A powered finger trainer ends in a shell that bends the wearer's fingertip; ten are made a year. Measure from the end joint's axis and the finger's centre plane. On the thumb's side sits a rope pulley, 11 mm in diameter, from 12.7 to 16.3 mm out, with an 8 mm hub that runs on to 19.3 mm. The shell has to turn with it. Next to the pulley, up to 12.5 mm out, lies the shell of the middle phalanx; the fingertip's shell must stop against it when the joint is straight and when it is bent by 90 degrees. Two 0.6 mm ropes leave the pulley at 4.6 mm radius, the flexor 15.3 mm out and the extensor 13.7 mm out. They end in a 2.4 mm ball and in a sleeve 1.8 mm thick and 7 mm long, and pull with up to 80 N, or 0.37 N m. The fingertip is up to 17 mm wide and 13 mm thick, and carries 0.4 kg. The neighbouring finger leaves 14 mm from the centre plane. Skin, sweat and alcohol wipes.

The shell must grip a fingertip, turn with a pulley at one side and anchor two ropes. I mill it from grade 2 titanium, which is strong in thin walls and can touch skin uncoated.

A 2 mm ear lies outside the pulley. Its boss reaches out to 19.3 mm, so the 8 mm hub is pressed in over 3 mm. A slot behind the ear makes room for the pulley. The cutter leaves a radius of 1.6 mm in its corner beside the ear, under a roof 6.2 mm above the axis. The pulley's rim, at 5.5 mm, would run onto that corner and stop 0.28 mm short of the ear. Only 0.2 mm lie between the pulley and the middle phalanx's shell, so the joint would jam. I therefore have this corner milled away along the joint's axis, from the finger's side, to a circle of 11.4 mm diameter about the axis and flush with the ear's inner face. The pulley then lies against the ear, with 0.2 mm round its rim.

The slot's floor, 6.2 mm ahead of the axis, meets the middle phalanx's shell at 90 degrees, and the roof's back edge meets it when the joint is straight.

The roof is 1.5 mm thick. From the thumb's side a floor 1.3 mm thick hooks under the fingertip as far as the centre plane, which leaves part of the pad free to feel the object. Between floor and roof liner 14.8 mm remain, and the front is open.

Each rope leaves the pulley on a tangent and runs straight through a 0.9 mm hole of its own, so it is not bent at its end. The flexor's ball rests in a countersink and the extensor's sleeve in a 1.9 mm seat. These holes are drilled in a jig.

The model, in build123d:

```python
"""Distal shell."""

import math
from collections import namedtuple
from build123d import *

X, Y, Z = Vector(1, 0, 0), Vector(0, 1, 0), Vector(0, 0, 1)
FAR = 120
PITCH = {1.6: 0.35, 2: 0.4, 2.5: 0.45, 3: 0.5, 4: 0.7, 5: 0.8}
SLOT_R = 1.6
LOOSE = 0.1
LEAD_IN = 0.3
Bore = namedtuple("Bore", "kind at along d depth sink blind", defaults=(0, False))


def reamed(at, along, d, depth, blind=False):
    return Bore("ream", at, along, d, depth, d + 2 * LEAD_IN, blind)


def turned(u, v, angle):
    """The point (u, v), turned anticlockwise about the origin."""
    c, s = math.cos(math.radians(angle)), math.sin(math.radians(angle))
    return u * c - v * s, u * s + v * c


EXIT_D = 0.9
END_PULLEY_R = 4.6
END_GROOVES = [(1, 1.2), (2.6, 1.2)]
END_HUB_D = 8
PULLEY_ROOM_D = 11.4  # the pulley's 11 mm rim, with 0.2 mm all round
OUTER_EAR_Y = (16.3, 18.3)
END_EAR_BOSS_D = 10.5
END_EAR_Y = 19.3
SHORT_CRIMP = (0.6, 1.8, 5)
DISTAL_TOP, DISTAL_CROWN, DISTAL_EAR_R, DISTAL_SLOT_X, DISTAL_SLOT_Y = 9.6, 8.1, 5.8, -6.2, -6
DISTAL_SIDE = [(0, DISTAL_TOP + 1, 0), (-18, DISTAL_TOP + 1, 0), (-15, 3.5, 3), (-11, -7.5, 1.5), (-8.5, -8, 1), (-5.9, -7, -1.6), (0, 0, DISTAL_EAR_R), (1.6, 7.6, -1.6)]
DISTAL_SECTION = [(11, DISTAL_TOP, 3), (-11, DISTAL_TOP, 9), (-OUTER_EAR_Y[1], 6, 1), (-OUTER_EAR_Y[1], -6, 1), (-11, -9, 5), (0, -9, 0.6), (0, -7.7, 0.6), (-9.5, -7.7, 3.2), (-9.5, DISTAL_CROWN, 5),
                  (9.5, DISTAL_CROWN, 2.1), (9.5, 5.9), (11, 5.9)]
DISTAL_PLAN = [(7, -19), (7, -13), (-1.5, -13, 1.6), (-2.5, 3, 6), (0, 7), (0, 8.3), (-3, 12), (-15, 12), (-15.5, 3, 12), (-18, -6, 3), (-17, -13, 3), (-5, -19)]
DISTAL_SPURS = [[(*turned(4, 0, angle), 1.6), (*turned(7.2, 0, angle), 0.5)] for angle in (-20, -65)]
Anchor = namedtuple("Anchor", "angle sense reach")
DISTAL_ANCHORS, ANCHOR_SEAT_L, BALL_SINK_D = [Anchor(174, -1, 7.8), Anchor(98, 1, 12.5)], 6.5, 3.8
END_EAR_HOLE = reamed((0, -END_EAR_Y, 0), Y, END_HUB_D, END_EAR_Y - OUTER_EAR_Y[0])


def on_tangent(anchor, reach):
    """A point on a rope's way from its end pulley, and the rope's direction."""
    (x, z), (dx, dz) = turned(END_PULLEY_R, anchor.sense * reach, anchor.angle), turned(0, anchor.sense, anchor.angle)
    return Vector(x, END_GROOVES[anchor.sense > 0][0] - OUTER_EAR_Y[0], z), Vector(dx, 0, dz)


def rope_hole(anchor, sink=0):
    place, along = on_tangent(anchor, anchor.reach)
    return Bore("drill", place, -along, EXIT_D, anchor.reach - 3, sink)


def crimp_seat(anchor):
    place, along = on_tangent(anchor, anchor.reach + ANCHOR_SEAT_L)
    return Bore("point", place, -along, SHORT_CRIMP[1] + LOOSE, ANCHOR_SEAT_L, blind=True)


DISTAL_HOLES = [END_EAR_HOLE, rope_hole(DISTAL_ANCHORS[0], BALL_SINK_D), crimp_seat(DISTAL_ANCHORS[1]), rope_hole(DISTAL_ANCHORS[1])]


def belt(circles):
    """The face inside a belt that runs anticlockwise round the circles."""
    runs, edges = [], []
    for (x0, y0, r0), (x1, y1, r1) in zip(circles, circles[1:] + circles[:1]):
        angle = math.atan2(y1 - y0, x1 - x0) - math.asin((r1 - r0) / math.hypot(x1 - x0, y1 - y0))
        out = Vector(math.sin(angle), -math.cos(angle))
        runs.append((Vector(x0, y0) + out * r0, Vector(x1, y1) + out * r1, Vector(math.cos(angle), math.sin(angle))))
    for (start, stop, along), (onward, _, _) in zip(runs, runs[1:] + runs[:1]):
        if (stop - start).length > 1e-5:
            edges.append(Edge.make_line(start, stop))
        if (onward - stop).length > 1e-5:
            edges.append(Edge.make_tangent_arc(stop, along, onward))
    return Face(Wire(edges))


def turn_at(before, corner, after):
    """The directions into and out of a corner, and its angle in radians, positive to the left."""
    a, b = (Vector(*corner[:2]) - Vector(*before[:2])).normalized(), (Vector(*after[:2]) - Vector(*corner[:2])).normalized()
    return a, b, math.atan2(a.cross(b).Z, a.dot(b))


def outline(corners):
    """The face inside a polygon with rounded corners."""
    circles = []
    for before, corner, after in zip(corners[-1:] + corners[:-1], corners, corners[1:] + corners[:1]):
        a, _, angle = turn_at(before, corner, after)
        r = math.copysign(corner[2], angle) if len(corner) > 2 else 0
        centre = Vector(*corner[:2]) - a * (r * math.tan(angle / 2)) + Z.cross(a) * r
        circles.append((centre.X, centre.Y, r))
    return belt(circles)


def disc(u, v, d):
    return Face(Wire.make_circle(d / 2, Plane((u, v, 0))))


def rectangle(us, vs, r=0):
    return outline([(us[0], vs[0], r), (us[1], vs[0], r), (us[1], vs[1], r), (us[0], vs[1], r)])


def side(sketch, y):
    return Plane.XZ.offset(-y) * sketch


def plan(sketch, z):
    return Plane.XY.offset(z) * sketch


def across(sketch, x):
    return Plane.YZ.offset(x) * sketch


def half_section(points):
    """A turned piece's section through its Z axis, from (radius, z) points."""
    return Plane.XZ * outline(points)


def tap_drill(hole):
    """Diameter and depth of the drilling under a thread."""
    return round(hole.d - PITCH[hole.d], 2), hole.depth + 2 * PITCH[hole.d] * hole.blind


def drill(holes):
    """Cuts the holes into the part that is being built."""
    for hole in holes:
        r, mouth = hole.d / 2, max(hole.sink - hole.d, 0) / 2
        points = [(0, 0), *([(r + mouth, 0), (r, mouth)] if mouth else [(r, 0)]), (r, hole.depth)]
        if hole.kind == "tap" and hole.blind:
            core, depth = tap_drill(hole)
            points += [(core / 2, hole.depth), (core / 2, depth)]
        axis, tip = Axis(Vector(hole.at), Vector(hole.along)), 0.3 * hole.d * (hole.kind == "point")
        revolve(Plane(axis.position, z_dir=axis.direction) * half_section([*points, (0, points[-1][1] + tip)]), axis, mode=Mode.SUBTRACT)


holes = DISTAL_HOLES
section = DISTAL_SECTION
flank = DISTAL_SIDE
top_view = DISTAL_PLAN
holes = holes
spurs = DISTAL_SPURS

with BuildPart() as shell:
    extrude(across(outline(section), -FAR / 2), FAR, dir=X)
    extrude(side(belt(flank), -FAR / 2), FAR, dir=Y, mode=Mode.INTERSECT)
    extrude(plan(outline(top_view), -FAR / 2), FAR, dir=Z, mode=Mode.INTERSECT)
    extrude(across(rectangle((-OUTER_EAR_Y[0], DISTAL_SLOT_Y), (-FAR, -DISTAL_SLOT_X), SLOT_R), DISTAL_SLOT_X), FAR, dir=X, mode=Mode.SUBTRACT)
    # The slot's round corner beside the ear would hold the pulley off
    extrude(side(disc(0, 0, PULLEY_ROOM_D), -OUTER_EAR_Y[0]), SLOT_R, dir=Y, mode=Mode.SUBTRACT)
    extrude(side(disc(0, 0, END_EAR_BOSS_D), -OUTER_EAR_Y[0]), END_EAR_Y - OUTER_EAR_Y[0], dir=-Y)
    for spur in spurs:
        extrude(side(belt(spur), -OUTER_EAR_Y[1]), OUTER_EAR_Y[1] - OUTER_EAR_Y[0], dir=Y)
    drill(holes)

result = shell.part
```
